Between the robot's tool flange and the milling head's case we need a spacer that also holds a hose support. Zero is the flange face; angles run from the flange's locating pin, anticlockwise as seen from the case.

Flange: 200 mm across, centring bore 100, six M10 threads on 160 from 30°, pin 10 at radius 80 standing 9 mm proud.

Case: centring bore 100, 5 mm deep; six M10 screws on 125 from 0°, reaching 20 mm in.

Hose support: a plate 20 mm thick, its foot 48 mm wide along the axis, from 6 to 54 mm. It stands at 130°, on a seat 93 mm from the axis, with M8 screws at 17 and 43 mm.

Rate it for the robot's full load: 300 kg, 240 mm ahead and 270 mm beside. Weight counts against payload. Coolant and chips everywhere; 400 per year.

The support's foot sets the length. It ends 54 mm from the flange, so the body is 55 mm long. In 6061-T6 that weighs about 4 kg; steel would weigh 11.

The full load bends the flange joint with 2,943 N × 0.361 m = 1,060 Nm, or 4.8 kN on the hardest-pulled of six screws, direct pull included. The case joint sees about 5.5 kN. Its M10 threads are 23 mm deep, since aluminium needs more length than steel.

The part is turned on both sides, with a 100 mm spigot at each end and a 70 mm bore. The flange screws sink into 35 mm deep counterbores, so the case can lie flat on top.

A milled slot, 20.6 mm wide and 7 mm deep from the full rim, keeps the support from twisting, while two M8 threads hold it. The rim also has eight flats and a groove. One flat lies across the slot and leaves its sides only 1.5 and 3.3 mm high over the 24 mm next to the flange; in the groove they are 0.4 mm high. Paint protects the surface.

CAD program (CadQuery, mm):

```python
"""Tool adapter. The slot for the hose holder's support looks along y, so the flange's locating pin lies at -40 degrees."""

import cadquery as cq

SLIP = 0.04
LEAD = 0.5
PITCH = {3: 0.5, 4: 0.7, 5: 0.8, 6: 1, 8: 1.25, 10: 1.5, 12: 1.75, 16: 2, 18: 1.5, 20: 2.5, 22: 1.5, 23: 1, 24: 3, 32: 1.5, 40: 1.5, 50: 1.5}
CLEAR = {3: 3.4, 4: 4.5, 5: 5.5, 6: 6.6, 8: 9, 10: 11, 12: 13.5, 16: 17.5, 20: 22, 24: 25}
TOOL_FLANGE, TOOL_PILOT, TOOL_SCREWS, TOOL_PIN = 200, 100, (6, 160, 10), 10  # ISO 9409-1-160-6-M10
HOLDER_TURN, HOOK = 40, 20  # the hose support stands at 90 degrees plus this from the flange's pin; its thickness
HOOK_SEAT = 93
HOOK_SCREWS = (17, 43)
ADAPTER = 55
ADAPTER_SCREWS = (6, 125, 10)


def spun(points):
    """A profile (r, z) revolved about z."""
    return cq.Workplane("XZ").polyline(points).close().revolve(360, (0, 0, 0), (0, 1, 0))


def tapped(places, size, depth):
    """Tapped holes, sunk from the places of a workplane."""
    core, floor = (size - PITCH[size]) / 2, depth + 2 * PITCH[size]
    tool = spun([(0, 0), (size / 2, 0), (size / 2, -depth), (core, -depth), (core, -floor), (0, -floor - 0.6 * core)]).val()
    return places.eachpoint(lambda at: tool.moved(at), True)


ADAPTER_FLATS = (8, 190, 24)  # count, across, length

flats, across, length = ADAPTER_FLATS
pilot, flange, groove, bore = (TOOL_PILOT - SLIP) / 2, TOOL_FLANGE / 2, TOOL_FLANGE / 2 - 6, 35
top = cq.Workplane("XY", origin=(0, 0, ADAPTER))

adapter = spun([
    (bore + LEAD, -2),
    (pilot - LEAD, -2),
    (pilot, -2 + LEAD),
    (pilot, 0),
    (flange, 0),
    (flange, length - LEAD),
    (flange - LEAD, length),
    (groove, length),
    (groove, 32),
    (flange - LEAD, 32),
    (flange, 32 + LEAD),
    (flange, ADAPTER - LEAD),
    (flange - LEAD, ADAPTER),
    (pilot, ADAPTER),
    (pilot, ADAPTER + 4 - LEAD),
    (pilot - LEAD, ADAPTER + 4),
    (bore + LEAD, ADAPTER + 4),
    (bore, ADAPTER + 4 - LEAD),
    (bore, -2 + LEAD),
])

# flats
adapter = adapter.cut(
    cq.Workplane("XY")
    .circle(flange + 10)
    .polygon(flats, across, circumscribed=True)
    .extrude(length + 1)
    .rotate((0, 0, 0), (0, 0, 1), -HOLDER_TURN)
)

# screws to the tool flange
count, circle, size = TOOL_SCREWS
adapter = (
    adapter.copyWorkplane(top)
    .polarArray(circle / 2, 180 / count - HOLDER_TURN, 360, count)
    .cboreHole(CLEAR[size], 18, 35)
)

# threads for the adapter's screws
count, circle, size = ADAPTER_SCREWS
adapter = adapter.cut(tapped(top.polarArray(circle / 2, -HOLDER_TURN, 360, count), size, 23))

# locating pin
adapter = adapter.cut(
    spun([(0, 0), (TOOL_PIN / 2, 0), (TOOL_PIN / 2, 12), (0, 12 + 0.3 * TOOL_PIN)])
    .translate((TOOL_SCREWS[1] / 2, 0, 0))
    .rotate((0, 0, 0), (0, 0, 1), -HOLDER_TURN)
)

# slot and threads for the hose holder's support
seat = cq.Workplane("ZX", origin=(0, HOOK_SEAT, 0))
adapter = adapter.cut(seat.center(ADAPTER / 2, 0).rect(ADAPTER + 6, HOOK + 0.6).extrude(flange - HOOK_SEAT + 1))
seat = cq.Workplane("ZX", origin=(0, HOOK_SEAT, 0))
adapter = adapter.cut(tapped(seat.pushPoints([(z, 0) for z in HOOK_SCREWS]), 8, 18))

result = adapter
```
